- Housing of an inspection robot's camera head: waterproof, washed by hand, moved by a 1 N m servo.
- Datum: lens axis; x forward from the tilt axis below it.
- Zoom block: 50 wide, 57 high, x -36.5 to 51.5, lens barrel 47 across. It goes in from behind on a carrier whose underside is 33.5 below the lens axis.
- Front frame: 132 x 73, seats at x 53 with a 1.5 mm sealing cord. M3 threads at ±26 by ±21; two 3 mm dowels at (-20, -27) and (20, 27).
- Two lamp boards lie at x 53, centred ±48.5 sideways, about 4 W each. M2 screws at ±40 and ±56.5. Their leads leave from the back, at (33, 9.5) on the left and (-33, -9.5) on the right.
- Rear cover: gasket face at x -37.7, M3 screws at ±35 sideways.
- Yoke below: M3 screws at x ±17, ±9 sideways.
- Cable gland M10 x 1 on the left, at x -18; a 6 mm lead bush underneath, at x -29 and 27 to the left.
- 30 a year.

The shell must seal, carry off about 8 W of lamp heat and stay light for a small servo. It is milled from solid 6061, tumbled, and anodised black.

The body is a tube, 82 x 72 outside with 2.5 mm walls, open at the back so the zoom block slides in on its carrier. Inside, a rib on each side gives depth for the cover's screws and the gland's thread.

In front it spreads into wings, 132 x 73 and 16 deep. The lamp boards lie flat on their front faces, so heat goes through a thin pad into thick metal. Eight slots a side, 3 wide and about 6 deep, cut the wings' edges into fins and add some 2400 mm² of surface.

A 3 mm bulkhead closes the front, with a 48 mm hole for the lens barrel and holes for screws, dowels and lamp leads. A groove 2 wide and 1.2 deep runs round the front face, 2.5 mm in from the edge, for the cord.

The yoke's four screws pass through open 3.4 mm holes in the floor; fitted dry, they would let water creep round them and under the carrier. So the yoke goes on with a 2 mm bead of neutral-cure silicone sealant round each hole, between yoke and shell, and the screws' heads are bedded in it too. The same screws hold the carrier, so whoever takes out the zoom block must clean off the old sealant and lay new.

The model, in CadQuery:

```python
"""Camera shell."""

import math
import cadquery as cq

LEFT, RIGHT = 1, -1
SIDES = (LEFT, RIGHT)
PITCHES = {2: 0.4, 2.5: 0.45, 3: 0.5, 4: 0.7, 5: 0.8, 6: 1, 10: 1, 12: 1, 16: 1, 22: 1}  # from M10 up, fine threads
CLEARANCE = {2: 2.4, 2.5: 2.9, 3: 3.4, 4: 4.5, 5: 5.5, 6: 6.6}
SEAL_DEPTH = 1.2
YOKE_SCREWS = [(x, y) for x in (-17, 17) for y in (-9, 9)]
LEAD_BUSH = (6, 6)
SEAM_X = 53
WING_X = 37
COVER_X = -38.5
GASKET_GAP = 0.8
SHELL_X = COVER_X + GASKET_GAP
HEAD_W, HEAD_H, HEAD_CORNER, WING_W, WING_H = 82, 72, 20, 132, 73
WING_SHOULDER, WING_CROWN, WING_CORNER, CROWN_R = 23, 28, 18, 45
CAVITY_W, CAVITY_H, CAVITY_CORNER, BULKHEAD_T = 77, 67, 17.5, 3
LENS_STOP_D = 47
LAMP_Y = 48.5
LAMP_SCREW_YS = (-8.5, 8)
LAMP_WIRE = (-15.5, 9.5)
LAMP_WIRE_HOLE = 5.5
FIN_PITCH, FIN_SLOT, FIN_SLOTS, FIN_DEPTH, FIN_RIM = 6.5, 3, 8, 6, 3
BEZEL_SCREWS = [(y, z) for y in (-26, 26) for z in (-21, 21)]
BEZEL_DOWELS = [(-20, -27), (20, 27)]
DOWEL = (3, 8)
BACK_SCREW_Y, GLAND_X, TILT_LEAD_AT = 35, -18, (-29, 27)
SEAL_INSET = 2.5


def rounded_outline(*corners):
    """A polygon through (x, y, corner radius)."""
    points = [(x, y) for x, y, r in corners]
    outline = cq.Sketch().polygon(points + points[:1])
    for x, y, r in corners:
        outline.reset().vertices(cq.selectors.NearestToPointSelector((x, y, 0))).fillet(r)
    return outline.reset()


def drill_point(d):
    return d / 2 / math.tan(math.radians(59))


def tapped(d, depth):
    """A blind thread; the tap drill goes three pitches deeper."""
    core, deep = d - PITCHES[d], depth + 3 * PITCHES[d]
    return (
        cq.Workplane("XZ")
        .polyline([(0, 0), (d / 2, 0), (d / 2, -depth), (core / 2, -depth), (core / 2, -deep), (0, -deep - drill_point(core))])
        .close()
        .revolve(360, (0, 0, 0), (0, 1, 0))
        .val()
    )


def across(x):
    """The plane across the head at x, seen from ahead."""
    return cq.Workplane("YZ", origin=(x, 0, 0))


def wing_outline():
    w, h = WING_W / 2, WING_H / 2
    quarter = [(w, WING_SHOULDER, WING_CORNER), (WING_CROWN, h, CROWN_R)]
    upper = quarter + [(-y, z, r) for y, z, r in quarter[::-1]]
    return rounded_outline(*upper, *[(y, -z, r) for y, z, r in upper[::-1]])


def cavity_section():
    """With a rib on each side for the cover's screws and the gland."""
    w, h, rib = CAVITY_W / 2, CAVITY_H / 2, BACK_SCREW_Y - 4
    side = [(w, -h, CAVITY_CORNER), (w, -10, 8.5), (rib, 0, 4), (w, 10, 8.5), (w, h, CAVITY_CORNER)]
    return rounded_outline(*side, *[(-y, -z, r) for y, z, r in side])


def fin_slots():
    """Height of each slot, and how far out its floor lies."""
    heights = [(k - (FIN_SLOTS - 1) / 2) * FIN_PITCH for k in range(FIN_SLOTS)]
    slope = math.atan2(WING_H / 2 - WING_SHOULDER, WING_W / 2 - WING_CROWN)
    arc_z = WING_SHOULDER - WING_CORNER * math.tan((math.pi / 2 - slope) / 2)  # where the wing's corner starts
    slots = []
    for z in heights:
        reach = WING_W / 2 - WING_CORNER + math.sqrt(WING_CORNER**2 - max(0, abs(z) - arc_z) ** 2)
        slots.append((z, round(reach - FIN_DEPTH)))
    return slots


head = across(SHELL_X).rect(HEAD_W, HEAD_H).extrude(WING_X - SHELL_X).edges("|X").fillet(HEAD_CORNER)
wing = across(WING_X).placeSketch(wing_outline()).extrude(SEAM_X - WING_X)
cavity = across(SHELL_X).placeSketch(cavity_section()).extrude(SEAM_X - BULKHEAD_T - SHELL_X)
shell = head.union(wing).cut(cavity)

for z, floor in fin_slots():
    for s in SIDES:
        slot = (
            cq.Workplane("XZ", origin=((WING_X - FIN_SLOT + SEAM_X - FIN_RIM) / 2, s * floor, z))
            .slot2D(SEAM_X - FIN_RIM - WING_X + FIN_SLOT, FIN_SLOT)
            .extrude(-s * 2 * FIN_DEPTH)
        )
        shell = shell.cut(slot)

# seal groove
rim = wing.faces(">X").wires().val()
groove = (
    across(SEAM_X)
    .newObject(rim.offset2D(-(SEAL_INSET - 1)) + rim.offset2D(-(SEAL_INSET + 1)))
    .toPending()
    .extrude(-SEAL_DEPTH)
)
shell = shell.cut(groove)

lamp_thread = tapped(2, 5)
shell = (
    shell.copyWorkplane(across(SEAM_X))
    .pushPoints([(0, 0)])
    .hole(LENS_STOP_D + 1, BULKHEAD_T)
    .pushPoints(BEZEL_SCREWS)
    .hole(CLEARANCE[3], BULKHEAD_T)
    .pushPoints(BEZEL_DOWELS)
    .hole(DOWEL[0] + 0.05, BULKHEAD_T)
    .pushPoints([(s * (LAMP_Y + LAMP_WIRE[0]), s * LAMP_WIRE[1]) for s in SIDES])
    .hole(LAMP_WIRE_HOLE, BULKHEAD_T)
    .pushPoints([(s * (LAMP_Y + y), 0) for s in SIDES for y in LAMP_SCREW_YS])
    .cutEach(lambda loc: lamp_thread.moved(loc), True)
)

back_thread = tapped(3, 8)
shell = (
    shell.copyWorkplane(cq.Workplane("ZY", origin=(SHELL_X, 0, 0)))
    .pushPoints([(0, s * BACK_SCREW_Y) for s in SIDES])
    .cutEach(lambda loc: back_thread.moved(loc), True)
)

gland = cq.Workplane("XZ", origin=(GLAND_X, HEAD_W / 2, 0)).circle(10 / 2).extrude(12)  # M10 x 1
# sealant round each hole and under the screws' heads keeps water out
yoke_holes = cq.Workplane("XY", origin=(0, 0, -HEAD_H / 2)).pushPoints(YOKE_SCREWS).circle(CLEARANCE[3] / 2).extrude(4)
# for the tilt servo's lead
tilt_lead = cq.Workplane("XY", origin=(*TILT_LEAD_AT, -HEAD_H / 2)).circle(LEAD_BUSH[0] / 2).extrude(7)

result = shell.cut(gland).cut(yoke_holes).cut(tilt_lead)
```
